A drone's two folding blades are held between a hub and this cover, which supports the upper ends of their pivots.

- Datum: the rotor's axis. The hub's middle block and two 8 mm bushes, 33 mm either side, end at one level, and the cover lies on them.
- M5 screws clamp it on the bushes; four M3 screws on a 24 mm circle pass through to the motor.
- A curved spring washer, 16 mm across, presses up against it round each bush as the blade turns.
- Each blade pulls outward with 2.4 kN at full speed, and the cover takes half.
- The rotor must stay in balance. It works in spray and dust.
- Needed: 1,800 a year.

Everything it touches lies at one level, so a flat blank will do. I laser-cut it from 3 mm 6061-T6, tumble the edges smooth and anodise it.

The weakest section is beside the pivot screw. With arms 22 mm wide and a 5.3 mm hole, (22 - 5.3) x 3 = 50 mm² carries 1.2 kN: 24 MPa, about a tenth of yield. The width comes from the spring washer, which needs 16 mm of flat and gets 3 more on each side.

Round the M3 screws the outline widens to a 34 mm disc, joined to the arms by 4 mm fillets. The M3 holes are 3.4 mm, and a 10 mm hole lies on the axis. The shape is the same on both sides of the axis, so the plate adds no imbalance of its own and can be fitted either way round.

CAD program (CadQuery, mm):

```python
"""Hub plate."""

from math import cos, radians, sin
import cadquery as cq

M3_CLEAR = 3.4
SHAFT_D = 10
PIVOT_R = 33
PIVOT_HOLE = 5.3
HUB_W = 22
HUB_BOSS_D = 34
HUB_PLATE_T = 3
HUB_PCD = 24
HUB_FILLET = 4
HUB_SCREWS = [(HUB_PCD / 2 * cos(radians(a)), HUB_PCD / 2 * sin(radians(a))) for a in range(45, 360, 90)]


plate = (
    cq.Workplane("XY")
    .slot2D(2 * PIVOT_R + HUB_W, HUB_W, 90)
    .extrude(HUB_PLATE_T)
    .union(cq.Workplane("XY").circle(HUB_BOSS_D / 2).extrude(HUB_PLATE_T))
)

# corners where the boss meets the arms
plate = (
    plate.edges("|Z")
    .edges(
        cq.selectors.BoxSelector(
            (-HUB_W / 2 - 1, -HUB_BOSS_D / 2, -1),
            (HUB_W / 2 + 1, HUB_BOSS_D / 2, HUB_PLATE_T + 1),
        )
    )
    .fillet(HUB_FILLET)
)

plate = (
    plate.faces(">Z")
    .workplane(origin=(0, 0, 0))
    .hole(SHAFT_D)
    .pushPoints(HUB_SCREWS)
    .hole(M3_CLEAR)
    .pushPoints([(0, -PIVOT_R), (0, PIVOT_R)])
    .hole(PIVOT_HOLE)
)

result = plate
```
